Design the pole on which a battery robot takes its charge. It carries 60 A at 48 V for hours.

The charger's sprung pole has a face 40 mm wide and 20 mm high. It meets ours up to 80 mm to either side of the middle and up to 5 mm high or low, and it may scrape sideways as the robot settles.

Two of these parts lie one above the other on a plastic block, with centres 76 mm apart. The block's flat front is 315 mm wide and 133 mm high, and can be pocketed and tapped as you need. Current leaves backward at the part's centre, through a 12 mm copper sleeve that an M6 screw clamps against its back.

The front has to stay smooth for the sliding pole. Yearly need: 120.

The pole's face sweeps ±100 mm sideways and ±15 mm in height. A strip of 268 × 33 mm covers both, and 43 mm of plastic stays between the two poles.

Copper keeps the contact cool. The section is 33 × 6 = 198 mm², so 60 A is only 0.3 A/mm². Thickness comes from the screws: an M6 countersink takes 3.4 mm, which leaves 2.6 mm of straight hole in a 6 mm strip. In 4 mm there would be 0.6 mm to clamp on the sleeve.

The M6 screw sits at the centre, and two M5 screws stand at ±111 mm. Their heads begin at 105 mm, just outside the sweep. All three are countersunk flush, so nothing catches the pole.

The outline is laser cut from plate with 4 mm corners, then drilled, countersunk and tumbled to take off the burr. I leave the copper bare, since paint would insulate.

The model, in CadQuery:

```python
"""Contact strip."""

import cadquery as cq

CLEAR = {3: 3.4, 4: 4.5, 5: 5.5, 6: 6.6, 8: 9, 10: 11, 12: 13.5, 16: 17.5}  # ISO 273 medium
CSK = 2.24  # ISO 10642 head, in diameters
STRIP_L = 268
STRIP_W = 33
STRIP_T = 6
STRIP_BOLT_X = 111

STRIP_BOLTS = [(s * STRIP_BOLT_X, 0) for s in (-1, 1)]
STRIP_SCREWS = [(6, [(0, 0)]), (5, STRIP_BOLTS)]
STRIP_R = 4

strip = (
    cq.Workplane("XY")
    .box(STRIP_L, STRIP_W, STRIP_T, centered=(True, True, False))
    .edges("|Z")
    .fillet(STRIP_R)
)
for bolt, places in STRIP_SCREWS:
    strip = (
        strip.faces(">Z")
        .workplane(origin=(0, 0, STRIP_T))
        .pushPoints(places)
        .cskHole(CLEAR[bolt], CSK * bolt, 90)
    )

result = strip
```
